Two steel tubes cross over a mower to keep branches off its engine. Each end of a tube needs a fitting that fixes it to the side frame, and that fitting is wanted here.

- Cross tube: 20 mm outside, 15 mm inside. It meets the fitting squarely, for good.
- Side frame: square tube 30 mm high, with two M6 threaded inserts 44 mm apart along it, centred on the cross tube. Their heads stand 1.5 mm proud.
- The tube must come off for engine work. Screws go in from the tube's side, with heads 10.5 mm across.
- A branch may press with 300 N, at worst close to one end.
- The finished tube is washed and coated inside a hot oven, so it must not trap gas or water.

Yearly: 2000.

A flat plate across the tube's end is enough: the 300 N goes into two M6 screws as a small shear load. It is laser-cut from 3 mm S235, welded all round the tube and powder-coated with it.

At 62 × 26 mm with 8 mm corners, the plate stays within the 30 mm height of the frame and leaves no edge to catch twigs. The 6.6 mm holes are 44 mm apart. That leaves 22 − 10 − 5.25 = 6.75 mm between tube and screw head, room for the weld and for the head to sit flat.

A 5 mm hole in the middle opens into the tube. Through it, welding gas escapes, wash water drains and hot air leaves in the oven. For the water, the tube must hang on end, by a screw hole, from the wash to the oven: lying level, it would keep a pool 7.5 − 2.5 = 5 mm deep below the hole. Once bolted up, the hole faces the side frame.

The model, in FreeCAD:

```python
"""End plate."""

import FreeCAD as App
import Part
from FreeCAD import Vector

SIDES = (-1, 1)  # left, right


def pair(width, centre=(0, 0)):
    return [(centre[0] + i * width / 2, centre[1]) for i in SIDES]


BOX_T = 3
CLEAR = {3: 3.4, 4: 4.5, 5: 5.5, 6: 6.6, 8: 9, 10: 11}
VENT_D = 5
END_PLATE = (62, 26)
END_PLATE_BOLTS = 44

length, width = END_PLATE
plate = Part.makeBox(length, width, BOX_T, Vector(-length / 2, -width / 2, 0))
corners = [
    e for e in plate.Edges
    if e.BoundBox.ZLength > BOX_T / 2
]
plate = plate.makeFillet(8, corners)

holes = [Part.makeCylinder(VENT_D / 2, BOX_T)]
for x, y in pair(END_PLATE_BOLTS):
    holes.append(Part.makeCylinder(CLEAR[6] / 2, BOX_T, Vector(x, y, 0)))
plate = plate.cut(holes)

result = plate
Part.show(result)
```
